Design the upright that carries a lift rail on a robot's frame. Heights count from its foot.

Frame plates lie against two neighbouring sides, each 10 mm from the upright's axis. One is bolted right through with M5 at 10 and 35 mm, the other at right angles to it with M5 at 22.5 and 47.5 mm. The rail lies on the face opposite the second plate, or above that plate on the same face for half of the uprights. It too is 10 mm from the axis, with M4 bolts at 120 and 290 mm. On each M4 bolt a sleeve of 8 mm diameter reaches out through the side away from the rail, and carries the nut. A plug will be made to fill the foot if you leave it hollow.

With the robot on a wall, the lift pulls the rail off its face with 265 N, 245 mm up. It is used outdoors, in salt. 24 a year.

Faces 10 mm from the axis on all sides suggest square tube, 20 by 20 mm. It is a stock size, so the work is a saw cut and holes drilled through both walls in a jig.

The worst section is at the upper frame bolt, 47.5 mm up: 265 N × 197.5 mm = 52 N m. With a 2 mm wall and the 5.5 mm holes taken out, the tube's section modulus is about 610 mm³, which gives 86 MPa. Aluminium 6063-T6 bears that about twice over, without counting the plug.

The two pairs of M5 holes are staggered by 12.5 mm, so crossing bolts miss each other. The M4 holes are 4.5 mm, opened to 8.5 mm in the far wall only, where the sleeves pass. The length is 300 mm, 10 mm beyond the top bolt.

The part in FreeCAD (millimetres):

```python
"""Post. Its rail lies on the -y face."""

import FreeCAD as App
import Part
from FreeCAD import Vector

CLEAR = {3: 3.4, 4: 4.5, 5: 5.5, 6: 6.6, 10: 10.5, 12: 13}
TUBE = 20
TUBE_WALL = 2
POST_L = 300
BOLT_PITCH = 25
SIDE_BOLTS = (10, 10 + BOLT_PITCH)  # from a post's foot
CROSS_BOLTS = tuple(h + BOLT_PITCH / 2 for h in SIDE_BOLTS)
STOP_BOLTS = (120, 290)
CRUSH_HOLE = 8.5
X, Y, Z = Vector(1, 0, 0), Vector(0, 1, 0), Vector(0, 0, 1)


def square_bar(side):
    return Part.makeBox(side, side, POST_L, Vector(-side / 2, -side / 2, 0))


def bore(way, h, d, depth):
    """A drill at height h, going in from the face that looks along way."""
    return Part.makeCylinder(d / 2, depth, way * (TUBE / 2) + Z * h, way * -1)


post = square_bar(TUBE).cut(square_bar(TUBE - 2 * TUBE_WALL))
for way, heights, d in ((X, SIDE_BOLTS, 5), (Y, CROSS_BOLTS, 5), (Y, STOP_BOLTS, 4)):
    for h in heights:
        post = post.cut(bore(way, h, CLEAR[d], TUBE))
for h in STOP_BOLTS:
    post = post.cut(bore(Y, h, CRUSH_HOLE, TUBE_WALL))

result = post
Part.show(result)
```
